Outer cover for a mains-powered bench instrument, 1,000 a year. Millimetres from the bench under its centre: x right, y back, z up.

- Bed: 347 x 307, top z 37. M4 pillars end at (±149, -124, 92) and (±149, 124, 147).
- Sample chamber: mouth 89 x 78 at (-69.5, -98.5); rim z 82.5, with 5 mm foam.
- Lid over it: 107.2 wide, on 3 mm pins at y -42, z 107.5. Open, it leans on the panel; a hand adds 40 N.
- Hinge keepers: at (-132, -42) and (-7, -42), plate top z 100. Ribs on them, up to z 108.5, shut the hinge slots from below and carry the pins; each keeper has two 2.9 mm tapping screws, 14 mm apart, driven up into the cover.
- Panel: 303 x 86, centre (0, 20.3, 160.5), leaning back 30 degrees; six 6 mm bosses behind, and a 116 x 70 circuit board centred at x -71, which passes through the cover.
- Knob: 42 across at (83.5, -70), hollow underside at z 113.
- Dial window: 26.5 x 16 x 1.5 at (32.5, -70).
- Sockets: left side, y 4 to 116, below z 81.
- Space: 400 x 360 x 230.
- Everything else weighs 6.2 kg; 8 kg is the limit.
- Spills of 4 ml stay out; wiped with 70% ethanol.

Weight decides the material. The shell has about 0.25 m2 of surface: 1 mm steel would weigh 0.25 x 7.85 = 2.0 kg and bring the instrument to 8.2 kg. In 3 mm ABS it is 0.8 kg. The V0 grade is chosen because mains parts lie inside. Moulding also forms the lid's well, the kerb and the inner bosses in one piece, and outer walls leaning 6.5 to 10 degrees leave the mould easily.

Spills are kept out by raised edges. The lid lies in a well that is open at the front, so liquid can run off there. A kerb round the chamber's mouth stands at least 12 mm above the well's floor, and 4.5 mm sills guard the hinge slots. At the knob a collar rises about 5 mm above the deck and 3 mm into the knob.

The well's underside is at z 86 and squeezes the chamber's foam from 5 to 3.5 mm. Holes of 7 mm pass the panel's bosses; they are drilled in a jig, square to the leaning console.

The model, in CadQuery:

```python
"""Cover."""

from math import cos, radians, tan
import cadquery as cq


def slope(angle):
    return tan(radians(angle))


WIDTH, DEPTH, RIM, WALL, EDGE_R, COVE_R = 360, 320, 32, 3, 8, 10
SIDE_LEAN, FRONT_LEAN, BACK_LEAN, DECK_SLOPE, CONSOLE_LEAN = 6.5, 8, 10, 4, 30
DECK_Z, COVE_Y, RIDGE_Z, EAVE_Z = 105, -6, 205.5, 152
DECK_Y = -DEPTH / 2 + (DECK_Z - RIM) * slope(FRONT_LEAN)
NOTCH_X, NOTCH_W, NOTCH_H = -75.5, 9, 10
BAY_Y, BAY_W, BAY_H = 60, 112, 49  # opening for the sockets, low in the left wall


def deck(y):
    return DECK_Z + (y - DECK_Y) * slope(DECK_SLOPE)


DECK = cq.Plane((0, 0, deck(0)), (1, 0, 0), (0, -slope(DECK_SLOPE), 1))
CONSOLE = cq.Plane((0, COVE_Y, deck(COVE_Y)), (1, 0, 0), (0, -1, slope(CONSOLE_LEAN)))
LID_X = -69.5
LID_BACK = -30.2
WELL_Z = 89
WELL_W = 108
WELL_DRAFT = 2
MOUTH = (89, 78)
MOUTH_Y = -98.5
KERB = 2.5
HINGE = cq.Vector(LID_X, -42, 107.5)
PIN_D = 3
KEEPER_X = 62.5
KEEPER_Z = 100
KEEPER_SCREWS = [(0, -7), (0, 7)]
SILL = 4.5
KEEPERS = [(LID_X - KEEPER_X, HINGE.y), (LID_X + KEEPER_X, HINGE.y)]
PANEL = cq.Plane(CONSOLE.toWorldCoords((0, 52.5, 0)), CONSOLE.xDir, CONSOLE.zDir)
PANEL_SCREWS = [(x, y) for x in (-141, 0, 141) for y in (-30, 30)]  # from behind, into bosses that pass through the cover
PANEL_SEAT, PANEL_HOLE, BOSS_D, PILOT_D = WALL + 1, 7, 6, 2.3
FACE_BOARD_X = -71
HATCH = (122, 75)  # opening in the cover behind the panel
KNOB = cq.Vector(83.5, -70, 0)
KNOB_Z = 113
COLLAR_BORE = 28
COLLAR_T = 2
WINDOW_X, WINDOW, WINDOW_T, LABEL_X, LABEL_W = 32.5, (26.5, 16), 1.5, 13.5, 32
WINDOW_AT = cq.Plane(
    DECK.toWorldCoords((WINDOW_X, KNOB.y / cos(radians(DECK_SLOPE)), -0.3 - WINDOW_T)),
    DECK.xDir,
    DECK.zDir,
)
BED_Z = 34
BED_T = 3
FLOOR = BED_Z + BED_T
PILLARS = [(x, y, length) for y, length in ((-124, 55), (124, 110)) for x in (-149, 149)]
DIAL_Z = 100


def rounded(width, height, radius):
    return cq.Sketch().rect(width, height).vertices().fillet(radius)


def cover_body(inset):
    under = RIM - 20
    top = RIDGE_Z + 10

    def half(z):
        return WIDTH / 2 - (z - RIM) * slope(SIDE_LEAN) - inset / cos(radians(SIDE_LEAN))

    side = cq.Workplane("YZ").polyline([
        (DEPTH / 2 + (RIM - under) * slope(BACK_LEAN), under),
        (DEPTH / 2 - (EAVE_Z - RIM) * slope(BACK_LEAN), EAVE_Z),
        (COVE_Y + (RIDGE_Z - deck(COVE_Y)) * slope(CONSOLE_LEAN), RIDGE_Z),
        (COVE_Y, deck(COVE_Y)),
        (DECK_Y, DECK_Z),
        (-DEPTH / 2 - (RIM - under) * slope(FRONT_LEAN), under),
    ]).close()
    if inset:
        side = side.offset2D(-inset, "intersection")
    body = (
        side.extrude(WIDTH, both=True)
        .edges("|X")
        .edges(cq.selectors.NearestToPointSelector((0, COVE_Y, deck(COVE_Y))))
        .fillet(COVE_R + inset)
    )
    front = (
        cq.Workplane("XZ")
        .polyline([(-half(0), 0), (half(0), 0), (half(top), top), (-half(top), top)])
        .close()
        .extrude(DEPTH, both=True)
    )

    def in_cove(edge):
        return edge.geomType() == "LINE" and abs(edge.Center().y - COVE_Y) < COVE_R

    return (
        body.intersect(front)
        .edges()
        .filter(lambda e: e.Center().z > RIM and not in_cove(e))
        .fillet(EDGE_R - inset)
        .cut(cq.Workplane("XY").box(2 * WIDTH, 2 * DEPTH, RIM, centered=(True, True, False)))
    )


def well(grow):
    return (
        cq.Workplane("XY", origin=(LID_X, LID_BACK + 0.7 + grow - DEPTH / 4, WELL_Z - grow))
        .placeSketch(rounded(WELL_W + 2 * grow, DEPTH / 2, 0.5 + grow))
        .extrude(30, taper=-WELL_DRAFT)
    )


def cover_outside():
    """The cover filled solid: all that shows from above."""
    kerb = (
        cq.Workplane("XY", origin=(LID_X, MOUTH_Y, WELL_Z))
        .placeSketch(rounded(MOUTH[0] + 2 * KERB, MOUTH[1] + 2 * KERB, 4 + KERB))
        .extrude(25, taper=0.6)
        .cut(cq.Workplane(DECK).workplane(offset=-WALL - 1.5).rect(2 * WIDTH, 2 * DEPTH).extrude(50))
    )
    # sills keep spills out of the hinge slots
    sills = (
        cq.Workplane("XY", origin=(LID_X, HINGE.y, WELL_Z))
        .pushPoints([(-WELL_W / 2, 0), (WELL_W / 2, 0)])
        .placeSketch(rounded(4, 9, 1))
        .extrude(SILL, taper=1)
    )
    mouth = (
        cq.Workplane("XY", origin=(LID_X, MOUTH_Y, WELL_Z - WALL))
        .placeSketch(rounded(*MOUTH, 4))
        .extrude(30, taper=-0.6)
    )
    # shallow field round the window, running in under the knob
    field = (
        cq.Workplane(WINDOW_AT)
        .workplane(offset=WINDOW_T)
        .pushPoints([((LABEL_X + KNOB.x) / 2 - WINDOW_X, 0)])
        .placeSketch(rounded(KNOB.x - LABEL_X, LABEL_W, 1.5))
        .extrude(1)
    )
    window = (
        cq.Workplane(WINDOW_AT)
        .placeSketch(rounded(WINDOW[0] + 0.3, WINDOW[1] + 0.3, 1.15))
        .extrude(2, taper=-5)
    )
    # a collar keeps spills out of the drive
    collar = (
        cq.Workplane("XY", origin=(KNOB.x, KNOB.y, KNOB_Z + 3))
        .circle(COLLAR_BORE / 2 + COLLAR_T)
        .extrude(-8, taper=-1)
    )
    return (
        cover_body(0)
        .cut(well(0))
        .union(kerb)
        .union(sills)
        .cut(mouth)
        .cut(field)
        .cut(window)
        .union(collar)
    )


def cover_moulding():
    room = cover_body(WALL).cut(well(WALL))
    for x, y, length in PILLARS:
        foot = (x, y, FLOOR + length)
        room = (
            room.cut(cq.Solid.makeCone(5, 5.4, 30, foot))
            .union(cq.Solid.makeCylinder(2.5, 6, foot))
            .union(cq.Solid.makeCone(2.3, 2.1, 11, foot))
        )
    for x, y in KEEPERS:
        for dx, dy in KEEPER_SCREWS:
            foot = (x + dx, y + dy, KEEPER_Z)
            room = (
                room.cut(cq.Solid.makeCone(BOSS_D / 2, BOSS_D / 2 + 0.15, 11, foot))
                .union(cq.Solid.makeCylinder(PILOT_D / 2, 8.5, foot))
            )
    for x, y in PANEL_SCREWS:
        seat = PANEL.toWorldCoords((x, y, -PANEL_SEAT))
        room = room.cut(cq.Solid.makeCone(6.3, 10.7, 2, seat, PANEL.zDir))

    # they hold the hinge pins from above
    pin_r = PIN_D / 2 + 0.1
    slots = (
        cq.Workplane("YZ", origin=HINGE.toTuple())
        .moveTo(-pin_r, 0)
        .lineTo(-pin_r - 0.5, -25)
        .lineTo(pin_r + 0.5, -25)
        .lineTo(pin_r, 0)
        .threePointArc((0, pin_r), (-pin_r, 0))
        .close()
        .extrude(WELL_W / 2 + 2 * WALL, both=True)
        .cut(well(0))
        .cut(cq.Workplane("XY", origin=(LID_X, HINGE.y, WELL_Z - 10)).box(WELL_W, 20, 20))
    )

    hatch = cq.Workplane(PANEL).pushPoints([(FACE_BOARD_X, 0)]).box(*HATCH, 4 * WALL)
    # with the knob off, a driver reaches the dial's screws
    dial = (
        cq.Workplane("XY", origin=(KNOB.x, KNOB.y, DIAL_Z))
        .circle(COLLAR_BORE / 2)
        .extrude(20, taper=1)
    )
    window = (
        cq.Workplane("XY", origin=(WINDOW_X, KNOB.y, DIAL_Z))
        .placeSketch(rounded(WINDOW[0] - 2.4, WINDOW[1] - 2.4, 1))
        .extrude(20, taper=1)
    )
    notch_h = NOTCH_H - NOTCH_W / 2
    notch = (
        cq.Workplane("XZ", origin=(NOTCH_X, -DEPTH / 2, RIM + notch_h / 2))
        .placeSketch(cq.Sketch().trapezoid(NOTCH_W + 0.2, notch_h, 89))
        .extrude(-3 * WALL)
    )
    notch_top = (
        cq.Workplane("XZ", origin=(NOTCH_X, -DEPTH / 2, RIM + notch_h))
        .circle(NOTCH_W / 2)
        .extrude(-3 * WALL)
    )
    bay = (
        cq.Workplane("YZ", origin=(-WIDTH / 2, BAY_Y, RIM + BAY_H / 2))
        .placeSketch(cq.Sketch().trapezoid(BAY_W + 2, BAY_H, 89).vertices(">Y").fillet(3))
        .extrude(4 * WALL)
    )
    return (
        cover_outside()
        .cut(room)
        .cut(slots)
        .cut(hatch)
        .cut(dial)
        .cut(window)
        .cut(notch.union(notch_top))
        .cut(bay)
    )


panel_holes = (
    cq.Workplane(PANEL)
    .pushPoints(PANEL_SCREWS)
    .circle(PANEL_HOLE / 2)
    .extrude(2 * WALL, both=True)
)

result = cover_moulding().cut(panel_holes)
```
